This is an ornamental rear leg for a small toy beetle. It carries no weight and must never touch the table, but children will pull it: 67 N outward for ten seconds. It must not scratch.

Take the middle of its socket's mouth as the origin, x outward, y toward the tail, z up, in mm. The socket, in an ABS shell, is an oblong bore along x, 2.7 (y) by 2.3 (z) with 1 mm corner radii, 4.3 deep. Below the axis, the face round the bore slopes 30 degrees back toward the body; above it, 3 degrees outward.

The socket is tilted, so the table lies 8.7 below the origin but only about 6.3 below at y 34. The leg should sweep back to a forked claw, no further than y 45 and x 15. One per toy, 200,000 a year.

A leg that gets pulled and must not scratch should give way, so I mould it in pliable TPU, about 95 Shore A. It lies flat, with oval sections, and a two-part mould opens along its middle. Only beside the tenon must the parting step down to the thigh's underside, because the thigh's end leans back there by up to 0.9 mm. The thin lip under the tenon is soft enough to spring off the steel.

The tenon is 2.6 x 2.4 x 4.3 mm: 0.1 mm taller than the bore, so it grips while the cement sets, and 0.1 mm narrower, so cement and air can pass. Being oblong, it can't turn and drop the claws. A 67 N pull is 12 MPa in the tenon and 2.1 MPa over the 31 mm² of cement that the tenon's lead-in and the sloping mouth leave. That bond must be proved on samples.

Thigh, shin and foot sweep back 34.5 mm. At most 3.1 mm thick, they stay more than 5 mm above the table. Spurs and claws have ball ends. The weak spot is the foot, 1.4 x 1.26 mm at its thinnest: pulled from there it sees 48 MPa and may tear.

The part in FreeCAD (millimetres):

```python
"""Hind leg left."""

import math
import FreeCAD as App
import Part
from FreeCAD import Vector

SQUEEZE = 0.1  # by which the soft leg grips its socket, so that it stays put while the cement sets
LEAD_IN = 0.3
SOCKET_LEAN = (30, 3)  # the socket's face looks outward and down, below its axis and above it, by angles
BORE_W, BORE_H, BORE_R, TENON_L = 2.7, 2.3, 1, 4.3  # oblong, so that a leg can't turn and drag its claws
LEG = [[(-1.9, -0.9, 5.2), (0.6, 0.3, 4.8), (2.4, 1.5, 3.8), (4.4, 2.9, 2.7)],
       [(3.4, 1.8, 1.7), (4.3, 4.8, 2.5), (4.7, 9.7, 2.9), (4.8, 14.5, 2.6), (4.8, 17.7, 2.6)],
       [(4.9, 16.8, 1.9), (4.5, 21.7, 1.7), (3.5, 26.1, 1.6), (2, 29.9, 1.4), (1.1, 33.2, 1.7)]]
SPIKES = [  # two spurs and two claws: root, tip, and the diameters at root, middle and tip
    ((4.9, 9.3), (7.4, 14.5), 2, 1.6, 0.6), ((4.8, 15.9), (9.1, 20.4), 1.7, 1.4, 0.6),
    ((1.5, 32.1), (-1.2, 34.2), 0.9, 1.2, 0.8), ((1.3, 31.8), (2, 34.5), 0.8, 1.1, 0.8)]
LEG_FLAT, LEG_THICK = 0.9, 3.1  # a leg's thickness over its width, and its most


def behind_socket():
    """All that lies behind a socket's face, with the socket's middle at the origin."""
    reach = 15
    below, above = (reach * math.tan(math.radians(lean)) for lean in SOCKET_LEAN)
    outline = [(-reach, -reach), (-below, -reach), (0, 0), (above, reach), (-reach, reach), (-reach, -reach)]
    side = Part.Face(Part.makePolygon([Vector(x, -reach, z) for x, z in outline]))
    return side.extrude(Vector(0, 2 * reach, 0))


def segment(rows, seam_side=1):
    """One segment of a leg: ellipses along its centre line, with a rounded end."""
    curve = Part.BSplineCurve()
    curve.interpolate([Vector(*row) for row in rows])
    line, count, sections = curve.toShape(), 2 * len(rows), []
    for k in range(count + 1):
        u = line.getParameterByLength(line.Length * (k / count))
        (x, y, width), way = line.valueAt(u), line.tangentAt(u)
        centre = Vector(x, y, 0)
        across = Vector(-way.y, way.x, 0).normalize() * seam_side
        up = Vector(0, 0, seam_side)
        thick = min(width * LEG_FLAT, LEG_THICK)
        ellipse = Part.Ellipse(centre + across * (width / 2), centre + up * (thick / 2), centre)
        sections.append(Part.Wire([ellipse.toShape()]))
    piece = Part.makeLoft(sections, True, False, False, 8)
    end = min(piece.Edges, key=lambda e: e.CenterOfMass.distanceToPoint(centre))
    return piece.makeFillet(min(0.3 * width, 0.7), [end])


def spike(root, tip, root_d, middle_d, tip_d):
    """A spur or claw, turned about its axis, with a ball end."""
    root, tip = Vector(*root, 0), Vector(*tip, 0)
    way = tip - root
    neck = way.Length - tip_d / 2
    way.normalize()

    def at(along, out):
        return root + way * along + Vector(0, 0, out)

    start, shoulder = at(0, root_d / 2), at(neck, tip_d / 2)
    flank = Part.Arc(start, at(neck / 2, middle_d / 2 + 0.01), shoulder)
    # the ball end leaves the flank tangentially; its middle lies halfway between tangent and chord
    tangent = flank.tangent(flank.LastParameter)[0]
    chord = tip - shoulder
    half = chord.Length / 2
    chord.normalize()
    toward = (tangent + chord).normalize()
    ball = Part.Arc(shoulder, shoulder + toward * (half / toward.dot(chord)), tip)
    profile = Part.Wire([flank.toShape(), ball.toShape(),
                         Part.LineSegment(tip, root).toShape(), Part.LineSegment(root, start).toShape()])
    return Part.Face(profile).revolve(root, way, 360)


def tenon():
    """A leg's tenon, with a lead-in: a little taller than its bore and a little narrower, so that it grips and lets cement and air pass."""
    width, height = BORE_W - SQUEEZE, BORE_H + SQUEEZE
    plug = Part.makeBox(TENON_L + 1, width, height, Vector(-TENON_L, -width / 2, -height / 2))
    plug = plug.makeFillet(BORE_R, [e for e in plug.Edges if e.BoundBox.XLength > TENON_L])
    return plug.makeChamfer(LEAD_IN, [e for e in plug.Edges if e.CenterOfMass.x < -TENON_L + 0.01])


def leg():
    """A soft leg, lying flat, with its socket's middle at the origin."""
    thigh, shin, foot = LEG
    piece = segment(thigh).cut(behind_socket())
    piece = piece.fuse(segment(shin, seam_side=-1))  # the seam runs out under a spur
    piece = piece.fuse(segment(foot))
    for sizes in SPIKES:
        piece = piece.fuse(spike(*sizes))
    return piece.fuse(tenon()).removeSplitter()


result = leg()
Part.show(result)
```
